- Job: the oil cylinder behind a rotary table's spindle, turning with it at 50 rpm. A spring inside pulls a drawbar back to clamp work; oil at 25 bar releases it.
- Datum: the rear face of a ring on the spindle, with a 44.5 mm bore. The cylinder seats on it.
- Spindle, ahead: 44 mm bore from 8 to 13 mm, then M42 x 1.5 to 31 mm.
- Fixed plate, behind: 53 mm hole, rear face at 29 mm. Its 52 mm shaft seal lies at 20.5 to 28.5 mm, and the cylinder enters through it.
- Spring, for a 40 mm hole: front end 3.5 mm behind, 4.7 kN at most. Its room must breathe.
- Piston: 54.92 mm, with a 20 mm rod running forward. Its front face stops 67 mm behind.
- End cap: 82 mm across, seated 93 mm behind, with a 55 mm spigot 8 mm long.
- Coolant and chips outside.
- Quantity: 400 a year.

Piston bore, seal track and spindle register must run true to each other, so I turn them on one piece of C45 bar.

From the rear, a 55 mm bore runs 26 mm deep: 8 for the cap's spigot, 10 for the piston and 8 for its stroke. Its shoulder stops the piston. A 40 mm bore then guides the spring, and a 22 mm bore passes the rod.

Oil pushes the cap off with 2.5 MPa x 2,376 mm² = 5.9 kN, or 1.0 kN on each of six M5 screws. These set the 85 mm body: on a 69 mm circle they leave 4.5 mm of metal inside and 5.5 mm outside.

The 52 mm neck keeps a 6 mm wall round the spring, and 4,700 N / 867 mm² is only 5.4 MPa. It tapers to 49 mm so that the seal's lip slides on, and ends in the shoulder that seats on the ring. A 43.97 mm register centres it before the thread.

A G1/8 breather port opens into the spring's room, ahead of the piston. An 8 mm hole takes a hook spanner.

CAD program (build123d, mm):

```python
"""Cylinder. z = 0 is its rear face, where the cap seats, and z runs forward: the datum, the ring's rear face, lies at z = 93.

SPINDLE_X, HOLDER_X and CYLINDER_X count forward from a plane 15 mm behind that datum.
"""

from collections import namedtuple
from math import cos, radians, sin
from build123d import *

G18, G14, G38 = 9.728, 13.157, 16.662  # ISO 228 pipe threads
PITCH = {3: 0.5, 4: 0.7, 5: 0.8, 6: 1, 8: 1.25, 10: 1.5, 20: 1.5, 25: 1.5, 35: 1.5, 42: 1.5, G18: 0.907, G14: 1.337, G38: 1.337}
SLIP = 0.03
EDGE = 0.5
RELIEF = 3  # width of thread and grinding reliefs
LeadIn = namedtuple("LeadIn", "d long")  # a step of a turned piece that tapers off to d, for a seal to pass
Ring = namedtuple("Ring", "bore od width")
Screws = namedtuple("Screws", "size length spots")
Groove = namedtuple("Groove", "z width mouth root")


def circle(d, count, start=0):
    """Evenly spaced places on a bolt circle."""
    return [polar(d / 2, start + 360 * k / count) for k in range(count)]


def polar(r, angle):
    return r * cos(radians(angle)), r * sin(radians(angle))


def length(steps):
    return sum(long for _, long in steps)


SPINDLE_X = 23
REGISTER_D, REGISTER_L, NECK_THREAD, NECK_THREAD_L = 44, 5, 42, 18
REAR_T = 14
DISCS = 2
BRAKE_T = 0.5
BRAKE_GAP = 0.25
SPACER_T = BRAKE_T + 2 * BRAKE_GAP
PACK_PITCH = BRAKE_T + SPACER_T
NECK_SEAL = Ring(52, 72, 8)
HOLDER_T = 5
HOLDER_X = SPINDLE_X - DISCS * PACK_PITCH - HOLDER_T
CYLINDER_D = 85
CYLINDER_X = -78
DRAW_BORE, DRAW_STROKE, CAP_SPIGOT, DRAW_PISTON_T = 55, 8, 8, 10
DIE_HOLE, DIE_ROD, DIE_FITTED = 40, 20, 71.5  # die spring, 76 free
CYLINDER_OUT = [(CYLINDER_D, -CYLINDER_X - REAR_T - 1), (NECK_SEAL.bore, HOLDER_X + REAR_T - 2), LeadIn(49, 3),
                (REGISTER_D - SLIP, SPINDLE_X + REGISTER_L - EDGE - HOLDER_X), (NECK_THREAD, NECK_THREAD_L)]
CYLINDER_IN = [LeadIn(DRAW_BORE + 1.5, 1.5), (DRAW_BORE, CAP_SPIGOT + DRAW_PISTON_T + DRAW_STROKE - 1.5), (DIE_HOLE, DIE_FITTED - DRAW_STROKE)]
CYLINDER_IN += [(DIE_ROD + 2, length(CYLINDER_OUT) - length(CYLINDER_IN))]
CYLINDER_GROOVES = [Groove(57, 1, CYLINDER_D, CYLINDER_D - 1), Groove(length(CYLINDER_OUT[:-1]), RELIEF, NECK_THREAD, 39.7)]
BREATHER_Z, BREATHER_R, BREATHER_SPOT, SPANNER_HOLE = 52, 41, 18, 8
CAP_SCREWS = Screws(5, 25, circle(69, 6, 30))
CAP_TAP = 20
PORT_TAP = 9
BELOW, ABOVE = (Align.CENTER, Align.CENTER, Align.MAX), (Align.CENTER, Align.CENTER, Align.MIN)
FLIP = Rot(180, 0, 0)


def spread(place, screws):
    return [place * Pos(*spot) for spot in screws.spots]


BREATHER_PLACE = Pos(BREATHER_R, 0, BREATHER_Z) * Rot(0, 90, 0)
SPANNER_PLACE = Pos(-CYLINDER_D / 2, 0, 45) * Rot(0, -90, 0)


def core(size):
    """Tap drill."""
    return round(size - PITCH[size], 1)


def tapped(size, depth, drilled=None):
    """A tapped hole at each open location."""
    Cylinder(size / 2, depth, align=BELOW, mode=Mode.SUBTRACT)
    Cylinder(core(size) / 2, drilled or depth + 3 * PITCH[size], align=BELOW, mode=Mode.SUBTRACT)


def contour(steps, side=1, z=0):
    """The (radius, z) line of a stepped outside (side 1) or bore (side -1), with its edges broken."""
    points = []
    for before, step, after in zip([None, *steps], steps, [*steps[1:], None]):
        r, long = step[0] / 2, step[1]
        first, last = (r and long > 2 * EDGE and (not other or type(other) is tuple and side * (r - other[0] / 2) > EDGE) for other in (before, after))
        if type(step) is LeadIn:
            points += [(r, z if first else z + long)]
        else:
            points += [(r - side * EDGE, z), (r, z + EDGE)] if first else [(r, z)]
            points += [(r, z + long - EDGE), (r - side * EDGE, z + long)] if last else [(r, z + long)]
        z += long
    return points


def half_section(outside, inside=None, grooves=(), z=0):
    """The sketch that a turned piece is revolved from."""
    with BuildSketch(Plane.XZ) as section:
        Polygon(*contour(outside, 1, z), *contour(inside or [(0, length(outside))], -1, z)[::-1], align=None)
        for groove in grooves:
            with Locations(((groove.mouth + groove.root) / 4, groove.z + groove.width / 2)):
                Rectangle(abs(groove.mouth - groove.root) / 2, groove.width, mode=Mode.SUBTRACT)
    return section.sketch


with BuildPart() as cylinder:
    revolve(half_section(CYLINDER_OUT, CYLINDER_IN, CYLINDER_GROOVES), Axis.Z)
    with Locations(*spread(FLIP, CAP_SCREWS)):
        tapped(CAP_SCREWS.size, CAP_TAP)
    with Locations(BREATHER_PLACE):
        Cylinder(BREATHER_SPOT / 2, CYLINDER_D / 2, align=ABOVE, mode=Mode.SUBTRACT)
        tapped(G18, PORT_TAP, BREATHER_R - DIE_ROD / 2)
    with Locations(SPANNER_PLACE):
        Hole(SPANNER_HOLE / 2, SPANNER_HOLE)

result = cylinder.part
```
